A vehicle's control board needs a housing that hangs under two steel tubes, above the battery. The board is 179.4 × 124.4 × 1.6 mm and slides in lengthwise. The tubes are 20 mm wide with centre lines 148 mm apart, and take 4.2 mm tapping screws from below, 140 mm apart along each tube. Flat covers with gaskets close both ends, each with four 4.2 mm tapping screws on a rectangle of 121 × 27 mm. One cover carries round sockets whose nuts, 17.3 mm across corners, sit inside, centred 12.5 mm below the tubes. The screw heads of the battery lid are 45 mm below the tubes. Splash water must stay out. 1,000 a year.

Everything the housing needs runs along its length, so it is one 6063-T6 extrusion, sawn to 180 mm. The section is 130 × 36 mm with 2.5 mm walls, which leaves 9 mm above the battery's screws.

Two pairs of ribs form slots 1.9 mm high for the 1.6 mm board, with 0.3 mm of play at each side. The board's top lies 22.4 mm below the tubes and the socket nuts reach down to 21.2 mm, so they clear it.

Four corner ports with 3.3 mm bores take the cover screws in any cut length. Each port is open to the inside by a 1.6 mm slot, so the die needs no separate core for it.

Wings 17 mm wide run out level with the top and lie flat under the tubes. After sawing, only four 4.5 mm holes are drilled in them. The slots are masked when the case is powder coated.

CAD program (OpenSCAD, mm):

```openscad
// Controller case.
// An extrusion with wings, slots for the board and four screw ports.

$fn = 96;
eps = 0.1;

CLEAR_4 = 4.5;
PILOT = 3.3;
CONTROLLER = [180, 130, 36];
CONTROLLER_WALL = 2.5;
CONTROLLER_WING = 74;
CONTROLLER_PORTS = [for (y = [-60.5, 60.5], z = [-31.5, -4.5]) [y, z]];
BOARD = [179.4, 124.4, 1.6];
BOARD_Z = -24;

length = CONTROLLER[0];
width = CONTROLLER[1];
height = CONTROLLER[2];

module rectangle_rounded(size, r) {
    offset(r = r)
        square([size[0] - 2 * r, size[1] - 2 * r], center = true);
}

module case_profile() {
    difference() {
        union() {
            translate([0, -height / 2])
                difference() {
                    rectangle_rounded([width, height], 2);
                    square([width - 2 * CONTROLLER_WALL, height - 2 * CONTROLLER_WALL], center = true);
                }

            // wings
            translate([-CONTROLLER_WING - 8, -CONTROLLER_WALL])
                square([2 * CONTROLLER_WING + 16, CONTROLLER_WALL]);

            // slots for the board
            for (side = [-1, 1], z = [BOARD_Z - 1.25, BOARD_Z + BOARD[2] + 1.55])
                translate([side * (width / 2 - 3), z])
                    square([4, CONTROLLER_WALL], center = true);

            for (p = CONTROLLER_PORTS)
                translate(p)
                    square(7.6, center = true);
        }

        // screw ports, open towards the inside
        for (p = CONTROLLER_PORTS)
            translate(p) {
                circle(d = PILOT);
                translate([-sign(p[0]) * 2.5, 0])
                    square([5, 1.6], center = true);
            }
    }
}

// Holes down through the wings, at (x, y).
module drill(diameter, places) {
    for (p = places)
        translate([p[0], p[1], -CONTROLLER_WALL - eps])
            cylinder(d = diameter, h = CONTROLLER_WALL + 2 * eps);
}

module controller_case() {
    difference() {
        rotate([90, 0, 90])
            linear_extrude(height = length, center = true)
                case_profile();
        drill(CLEAR_4, [for (i = [-1, 1], j = [-1, 1]) [i * (length / 2 - 20), j * CONTROLLER_WING]]);
    }
}

controller_case();
```
